Design the upper anchor of a small spring damper in the wheel suspension of an indoor robot.

The damper's eye turns on a shoulder screw, 8 mm across and 20 mm long, with an M6 end and a lock nut. Take the end face of that shoulder as x = 0, with the damper on the negative side, and the chassis's top face as z = 0.

- The eye's axis lies at z 39.6, parallel to x.
- The chassis offers two M5 threads at x 17, 12 mm to either side of the eye.
- The damper leans at 45° in the plane square to the eye's axis. At a door sill it pushes and pulls with up to 570 N.
- A wheel housing stands at x 26.
- The same piece is used left and right, two per robot and 4,000 a year.

The eye stands 40 mm above the plate and the screws lie to one side of it, so the piece is drawn as an angle of 4 mm S355MC, cut by laser and bent once. The upright wall stands at the shoulder's end face, with a 6.1 mm hole for the M6 end. The foot runs 25 mm out, just short of the housing.

The force acts 12 mm from the wall's middle. Each component of the 570 N is about 400 N. One bends the wall and the other twists it, with 4.8 N m each. Just under the eye the wall is about 27 mm wide, which gives near 67 MPa in bending and 37 MPa in shear. The foot is tighter: 400 N upward, 27 mm from the screws, gives about 140 MPa across their holes. The 400 N sideways, 38 mm above the foot's middle, twists the same section with 15 N m, near 107 MPa in shear. Together that makes about 230 MPa against a yield of 355. A foot of 3 mm S235 would see about 400 MPa against 235, and bend at a sill. The screw's M6 end is 11 mm long and stands 7 mm out of the wall, too little for the usual lock nut of 8 mm, so a thin one, 6 mm high, is asked of the damper's designer. The bracket must still be tested.

The wall widens to 40 mm at the foot, where the sideways pull has its longest lever. Being symmetrical, the piece fits both sides.

The part in OpenSCAD (millimetres):

```openscad
// Damper bracket.

$fn = 96;
eps = 0.01;

SIDES = [-1, 1];
CLEAR_5 = 5.5;  // clearance hole for an M5 thread
CHASSIS_Z = 70;
CHASSIS_T = 6;
CHASSIS_TOP = CHASSIS_Z + CHASSIS_T;
DAMPER_L = 90;
DAMPER_LEAN = 45;
DAMPER_FOOT = [-24, 52];
DAMPER_HEAD = DAMPER_FOOT + DAMPER_L * [-sin(DAMPER_LEAN), cos(DAMPER_LEAN)];
LUG_W = 40;
LUG_FOOT = 25;
LUG_R = 8.5;
LUG_HOLE = 6.1;
LUG_SCREWS = [for (s = SIDES) [17, s * 12]];
BRACKET_T = 4;  // S355MC; a foot of 3 mm S235 would bend at a sill

LUG_H = DAMPER_HEAD[1] - CHASSIS_TOP;
top = LUG_H + LUG_R;

// A rectangle from the origin, with its corner at the origin rounded.
module rounded_corner(size, r) {
    hull() {
        translate([r, r]) circle(r);
        translate([r, 0]) square([size[0] - r, size[1]]);
        translate([0, r]) square([size[0], size[1] - r]);
    }
}

// An angle of one thickness, bent to an inside radius, a width across y.
module folded(size, thickness, radius, width) {
    rotate([90, 0, 0])
        linear_extrude(width, center = true)
            difference() {
                rounded_corner(size, radius + thickness);
                translate([thickness, thickness]) rounded_corner(size, radius);
            }
}

// The outline of the lug, tapering from the foot to its rounded top.
module side() {
    shoulder = 5 * BRACKET_T;
    taper = atan((LUG_W / 2 - LUG_R) / (top - shoulder));
    x = LUG_R - LUG_R * tan(45 - taper / 2);
    hull() {
        translate([-LUG_W / 2, 0]) square([LUG_W, shoulder]);
        for (s = SIDES) translate([s * x, LUG_H]) circle(LUG_R);
    }
}

// Through holes along z in the foot.
module drill(points, d) {
    for (p = points)
        translate([p[0], p[1], -eps]) cylinder(d = d, h = BRACKET_T + 2 * eps);
}

difference() {
    intersection() {
        folded([LUG_FOOT, top], BRACKET_T, BRACKET_T, LUG_W);
        rotate([90, 0, 90]) linear_extrude(LUG_FOOT) side();
    }
    drill(LUG_SCREWS, CLEAR_5);
    translate([-eps, 0, LUG_H])
        rotate([0, 90, 0]) cylinder(d = LUG_HOLE, h = BRACKET_T + 2 * eps);
}
```
